Under the front cover of a wheeled robot base, the wheels and ballast still show. Design the dark strip that closes this gap, for 200 robots a year.

Heights are from the floor, with the origin at the base's centre and the front toward -y. The cover's outer face is a rounded square, |x/a|^3.7 + |y/a|^3.7 = 1, with a = 300 at the floor and 294 at z = 90. It is 3 mm thick. Its lower edge stands at z = 32 near the corners and arches up to z = 82 in the middle of the front. Your part fixes to the cover's inside and comes off with it. At y = 57 it meets a rear strip. A bracket above it there reaches down to z = 91.5; behind your part its tail, 6.3 mm inside the cover's outer face, runs on down to z = 12 and is fixed to it. In the middle of the front, out to x = ±88, the floor of a hatch pocket lies above your part, with its underside at z = 90; it stays on the base. Inside, the front wheels reach x = ±223 and y = -242. It must not touch a level floor.

The strip has to follow the cover's inner face all the way round, so I form it from the same surface, moved inward by the cover's 3 mm and a 0.15 glue line. It is vacuum formed in ABS, dark right through, so scuffs from shoes don't show white as they would through paint. Drawn some 90 deep, the sheet grows about 1.5 times in area, so it starts at 5 mm to leave a wall of about 3.

Front and rear strips are formed as one ring and then parted at y = 57, with a 0.3 gap. The slight upward taper lets the ring off its tool.

It runs from z = 10 to 88. The top laps 6 mm behind the highest point of the cover's arch and far more at the corners, which gives the glue its area, and it passes 3.5 under the bracket and 2 under the hatch pocket. The 3 mm wall leaves 0.15 for glue in front of the bracket's tail. A formed wall varies by more than that, so the glue there must fill gaps, and a thick spot is scraped down first.

The 10 mm below hides the wheels well, but it is a compromise: a door sill higher than that will catch the edge.

The part in build123d (millimetres):

```python
"""Skirt."""

import functools
import math
from build123d import *

BOND = 0.15
BODY = ((0, 300, -300, 300, 0, 3.7), (90, 294, -294, 293, 0, 3.7), (130, 286, -286, 286, 5, 3.6), (155, 270, -268, 281, 20, 3.4), (172, 250, -232, 276, 35, 3.2),
        (186, 228, -180, 271, 48, 2.9), (200, 208, -135, 266, 56, 2.6), (222, 184, -95, 257, 57, 2.4), (250, 160, -74, 240, 57, 2.3), (285, 137, -60, 212, 57, 2.3),
        (335, 113, -46, 178, 57, 2.3), (390, 94, -33, 153, 57, 2.3), (460, 81, -22, 138, 57, 2.3), (540, 77, -20, 135, 57, 2.3), (700, 78, -30, 135, 57, 2.3),
        (820, 83, -55, 135, 57, 2.3), (930, 84, -90, 127, 57, 2.3), (985, 81, -105, 119, 57, 2.3), (1080, 70, -125, 103, 57, 2.3))
BASE_LEVELS = (0, 6, 15, 28, 44, 61, 79, 97, 116, 134, 149, 161, 171, 180, 189, 199, 211, 223, 234, 242)
BODY_AROUND = 40
SHELL = 3
SHELL_GAP = 0.3
COLUMN_Y = 57
SKIRT = (10, 88)
TOE_WIDTH = 80
TOE_Z = (45, 135)
TOE_R = 15
DECK = 554
REAR_WHEELS = (196, 199)
FAR = 2000


def block(x=(-FAR, FAR), y=(-FAR, FAR), z=(-FAR, FAR), at=Pos()):
    x, y, z = sorted(x), sorted(y), sorted(z)
    return at * Solid.make_box(x[1] - x[0], y[1] - y[0], z[1] - z[0], Plane((x[0], y[0], z[0])))


def row_at(rows, z):
    """The row at height z, on curves that pass through the given rows and never overshoot them."""
    z = min(max(z, rows[0][0]), rows[-1][0])
    k = max(i for i in range(len(rows) - 1) if rows[i][0] <= z)
    a, b = rows[k], rows[k + 1]
    h, t = b[0] - a[0], (z - a[0]) / (b[0] - a[0])
    return [(1 + 2 * t) * (1 - t) ** 2 * u + t * (1 - t) ** 2 * h * p + t * t * (3 - 2 * t) * v + t * t * (t - 1) * h * q
            for u, v, p, q in zip(a, b, *row_slopes(rows)[k:k + 2])]


@functools.cache
def row_slopes(rows):
    rates = [[(v - u) / (b[0] - a[0]) for u, v in zip(a, b)] for a, b in zip(rows, rows[1:])]
    return [rates[0], *([2 * p * q / (p + q) if p * q > 0 else 0 for p, q in zip(a, b)] for a, b in zip(rates, rates[1:])), rates[-1]]


def lofted(sections, wall=0):
    """The solid through closed sections of points; with a wall, the room that lies so far inside it."""
    wires, last = [], len(sections) - 1
    for i, ring in enumerate(sections):
        below, above, count = sections[max(i - 1, 0)], sections[min(i + 1, last)], len(ring)
        normals = [(ring[(k + 1) % count] - ring[k - 1]).cross(above[k] - below[k]).normalized() for k in range(count)]
        if i in (0, last):  # the two ends stay flat
            up = (ring[count // 3] - ring[0]).cross(ring[2 * count // 3] - ring[0]).normalized()
            normals = [(n - up * n.dot(up)) / (1 - n.dot(up) ** 2) for n in normals]
        points = [p - n * wall for p, n in zip(ring, normals)]
        half = count // 2
        ways = [((points[k + 1] - points[k - 1]) * 8 - points[k + 2] + points[k - 2]) / 12 for k in (0, half)]
        wires.append(Wire([Edge.make_spline(points[:half + 1], ways, parameters=list(range(half + 1)), scale=False),
                           Edge.make_spline(points[half:] + points[:1], [way * 1.01 for way in ways[::-1]], parameters=list(range(half + 1)), scale=False)]))
    return Solid.make_loft(wires)


def body_point(z, degrees):
    """The point of the base and column at height z and an angle round it."""
    _, half, front, rear, mid, n = row_at(BODY, z)
    c, s = math.cos(math.radians(degrees)), math.sin(math.radians(degrees))
    r = (abs(c) ** n + abs(s) ** n) ** (-1 / n)
    return Vector(r * c * half, mid + r * s * (rear - mid if s > 0 else mid - front), z)


@functools.cache
def base_body(wall=0):
    return lofted([[body_point(z, 360 * k / BODY_AROUND) for k in range(BODY_AROUND)] for z in BASE_LEVELS], wall)


def toe_openings(low, high):
    with BuildSketch(Plane.XZ) as openings:
        with Locations([(side * REAR_WHEELS[0], (low + high) / 2) for side in (-1, 1)]):
            RectangleRounded(TOE_WIDTH, high - low, TOE_R)
    return openings.sketch


def other_half(side):
    """What lies beyond the seam of a front shell (side -1) or a rear one (1)."""
    return block(y=(COLUMN_Y - SHELL_GAP * (side < 0), -side * FAR))


side = -1

with BuildPart() as skirt:
    add(base_body(SHELL + BOND))
    add(block(z=SKIRT), mode=Mode.INTERSECT)
    add(base_body(2 * SHELL + BOND), mode=Mode.SUBTRACT)
    add(other_half(side), mode=Mode.SUBTRACT)
    if side > 0:
        extrude(toe_openings(*TOE_Z), -DECK, mode=Mode.SUBTRACT)

result = skirt.part
```
